Short link for the frame of a building-block tank. It ties neighbouring beams together at the track frames and under the nose.

Take the first pin's axis as datum: pins pass at 0, 8 and 16 mm. Each has sprung lands 4.98 across and lips 5.5 across, and the system's hole for it is 4.9 with a counterbore 6.2 by 0.8 in both faces. Other beams lie flat on both faces, at a layer pitch of 8.0, and alongside at 8.0 between hole lines. More may follow in line from 24 mm on. The worst load comes when a child holds a track: 12 N across the middle hole, with the end holes held. It lives indoors, is dropped often, and is pulled apart and rebuilt by hand. Ten go in each tank, 500,000 a year.

Half a million a year, with holes that must grip a sprung pin every time, calls for injection moulding. ABS is stiff, tough in a fall and shrinks little.

The beam is 7.8 mm thick and 7.4 wide with round ends, 23.4 long. That leaves 0.2 between layers and 0.6 alongside, so beams can swing past each other while being built. The mould parts at mid-thickness, and sides and holes are drafted both ways.

Solid webs between the holes would sink and pull the bores out of round. Both faces are therefore sunk 0.6 mm between the rings round the holes, with two small deeper pockets in each recess.

With 12 N on the middle hole, bending is 12 × 16 / 4 = 48 N mm. The section through that hole has a modulus of about 46 mm³, so the stress is 1 MPa. The grip on the pins sets the size, not strength.

CAD program (build123d, mm):

```python
"""Beam 3."""

import math
from functools import cache
from build123d import *

GRID, THICK, WIDE = 8, 7.8, 7.4  # hole pitch; a beam along and across its holes
HOLE = 4.9
COUNTERBORE = 6.2
COUNTERBORE_DEEP = 0.8
RIM = 0.6
RECESS = 0.6
DRAFT = 0.6
LEAN = math.tan(math.radians(DRAFT))
X = Vector(1, 0, 0)
Z = Vector(0, 0, 1)


def outline(points, plane=Plane.XY, radius=0, grow=0):
    with BuildSketch(plane) as sketch:
        clockwise = sum(a[0] * b[1] - a[1] * b[0] for a, b in zip(points, [*points[1:], points[0]])) < 0
        Polygon(*(points[::-1] if clockwise else points), align=None)
        if grow:
            offset(amount=grow, kind=Kind.INTERSECTION)
        if radius:
            fillet(sketch.vertices(), radius)
    return sketch.sketch


def oblong(x, y, plane=Plane.XY, radius=0, grow=0):
    return outline([(x[0], y[0]), (x[1], y[0]), (x[1], y[1]), (x[0], y[1])], plane, radius, grow)


def turned(*points):
    """A solid of revolution about z through (radius, z)."""
    with BuildPart() as part:
        revolve(outline(points, Plane.XZ), Axis.Z)
    return part.part


def post(radius, root, tip, draft=DRAFT):
    """A drafted round post or core pin along z, of that radius at its tip."""
    return turned((0, root), (radius + math.tan(math.radians(draft)) * abs(tip - root), root), (radius, tip), (0, tip))


def place_at(shape, places, mode=Mode.ADD):
    with Locations(*places):
        add(shape, mode=mode)


@cache
def pin_hole(beyond=0.1):
    """The system's hole: a waist that grips the pin, drafted to a counterbore in each face."""
    seat, face = THICK / 2 - COUNTERBORE_DEEP, THICK / 2 + beyond
    half = [(HOLE / 2 + 0.03, seat), (COUNTERBORE / 2, seat), (COUNTERBORE / 2 + 2 * LEAN * (face - seat), face), (0, face)]
    return turned((HOLE / 2, 0), *half, *[(r, -z) for r, z in half[::-1]])


def row(count):
    return [(k * GRID, 0) for k in range(count)]


def beam_outline(*legs):
    with BuildSketch() as sketch:
        for start, end in legs:
            middle = (Vector(start) + Vector(end)) / 2
            SlotCenterPoint(middle, end, WIDE)
    return sketch.sketch


@cache
def web_recess():
    """What is sunk in a beam's face between two holes: all but the rims and the holes' rings, and two deeper pockets."""
    with BuildPart() as part:
        mouth, floor, half = THICK / 2 + 0.1, THICK / 2 - RECESS, (GRID - WIDE / 2) / 2
        extrude(oblong((-half, half), (RIM - WIDE / 2, WIDE / 2 - RIM), Plane((0, 0, mouth), X, -Z)), mouth - floor, taper=2)
        place_at(post(COUNTERBORE / 2 + RIM, floor, mouth, 2), [(way * GRID / 2, 0) for way in (-1, 1)], Mode.SUBTRACT)
        place_at(post(0.62, THICK / 2, THICK / 2 - 2), [(0, way * 2.1) for way in (-1, 1)])
    return part.part


def core_outs(holes):
    """Both faces are sunk between neighbouring holes."""
    holes = [Vector(hole) for hole in holes]
    place_at(web_recess(), [Plane((a + b) / 2, b - a, face * Z) for a, b in zip(holes, holes[1:]) for face in (-1, 1)], Mode.SUBTRACT)


count = 3

with BuildPart() as part:
    extrude(beam_outline(((0, 0), row(count)[-1])), THICK / 2, both=True, taper=DRAFT)
    place_at(pin_hole(), row(count), Mode.SUBTRACT)
    core_outs(row(count))

result = part.part
```
